Nine brass M4 × 16 studs, with hexagon heads 7 mm across flats and 2.8 mm high, must be held upright and insulated in a motor's earthed metal box. They carry up to 460 V. Links fix them on an 18 mm pitch, three by three. Datum: the box's floor under the middle stud. M4 screws enter posts at (±33, −27.5) mm whose tops are 10 mm up. Stud tips may stand 27 mm up at most, and nuts, lugs and links need 11.3 mm of each. Leads run underneath, needing 6 mm, and come up beside the board more than 26 mm from its centre. Nuts are tightened to about 1.2 N m. 20,000 boards a year.

The studs must neither turn nor show live metal below, so the board is compression moulded round them in BMC, a thermoset that doesn't soften at a hot terminal. The hexagon heads lock against the 1.2 N m, and 2.2 mm of material closes the underside beneath them.

The board is 50 mm square, which leaves the leads room at its sides. It is 8 mm thick with its underside 6 mm above the floor. The studs then end at 27 mm, with 12 mm standing above the 1 mm collars that lengthen the surface path between them.

Two ears 4 mm thick reach the posts. Both lie on one side, so pressing on the far row would tip the board. A rib 24 mm long under that row stands on the floor and takes the push. Walls are thick and drafted, without snaps, as this brittle material needs.

The model, in build123d:

```python
"""Terminal board. The studs' heads are moulded in, so the underside is closed.

The origin is on the underside below the middle stud, 6 mm above the box's floor.
BOARD_Z and POST_H are heights from the box's outside, which is BOX_WALL below that floor.
"""

from math import radians, tan
from build123d import *

DRAFT = 2
BOX_WALL = 3
POST_H = 13
BOARD_Z = 9
BOARD_W = 50
BOARD_H = 8
STUD_PITCH, STUD_SEAT, COLLAR_H = 18, 5, 1
EARS = [(-33, -27.5), (33, -27.5)]
STUDS = [(phase * STUD_PITCH, row * STUD_PITCH) for row in (-1, 0, 1) for phase in (-1, 0, 1)]


def turned(*profile, rounds=()):
    """A solid of revolution about z from (r, z) corners; rounds are (corner, radius)."""
    with BuildPart() as part:
        with BuildSketch(Plane.XZ) as half:
            Polygon(*profile, align=None)
            for corner, radius in rounds:
                fillet(half.vertices().sort_by_distance((*profile[corner], 0))[0], radius)
        revolve(axis=Axis.Z)
    return part.part


def cored(d, length, angle=DRAFT):
    """The room of a core pin, d across at z = 0 and wider above."""
    return turned((0, 0), (d / 2, 0), (d / 2 + length * tan(radians(angle)), length), (0, length))


STUD_SEATS = [Pos(x, y, STUD_SEAT) * Rot(X=180) for x, y in STUDS]


def board_body():
    with BuildPart() as board:
        with BuildSketch(Plane.XY.offset(BOARD_H)):
            RectangleRounded(BOARD_W, BOARD_W, 4)
        extrude(amount=-BOARD_H, taper=1)
        with BuildSketch(Plane.XY.offset(BOARD_H)):
            for x, y in EARS:
                SlotCenterPoint((0.8 * x, 0.8 * y), (x, y), 10)
        extrude(amount=POST_H - BOARD_Z - BOARD_H, taper=1)
        with BuildSketch(Plane.XY.offset(BOARD_H)):  # collars lengthen the creepage path
            with Locations(STUDS):
                Circle(4.5)
        extrude(amount=COLLAR_H, taper=5)
        with BuildSketch():  # a rib stands on the box's floor under the far row
            with Locations((0, BOARD_W / 2 - 3)):
                SlotOverall(24, 4)
        extrude(amount=BOX_WALL - BOARD_Z, taper=DRAFT)
        with Locations([Pos(x, y, BOARD_H) * Rot(X=180) for x, y in EARS]):
            add(cored(4.3, BOARD_H, 1), mode=Mode.SUBTRACT)
    return board.part


def shank(d, length):
    return turned((0, 0), (d / 2, 0), (d / 2, 0.12 * d - length), (0.38 * d, -length), (0, -length))


def hexagon(height):
    with BuildPart() as head:
        with BuildSketch():
            RegularPolygon(3.5, 6, major_radius=False)
        extrude(amount=height)
        add(turned((0, 0), (3.4, 0), (4.1, 0.45), (4.1, height - 0.45), (3.4, height), (0, height)), mode=Mode.INTERSECT)
    return head.part


def make_hex_bolt(length):
    with BuildPart() as bolt:
        add([hexagon(2.8), shank(4, length)])
    return bolt.part


def make_terminal_stud():
    return make_hex_bolt(16)


with BuildPart() as board:
    add(board_body())
    with Locations(STUD_SEATS):
        add(make_terminal_stud(), mode=Mode.SUBTRACT)

result = board.part
```
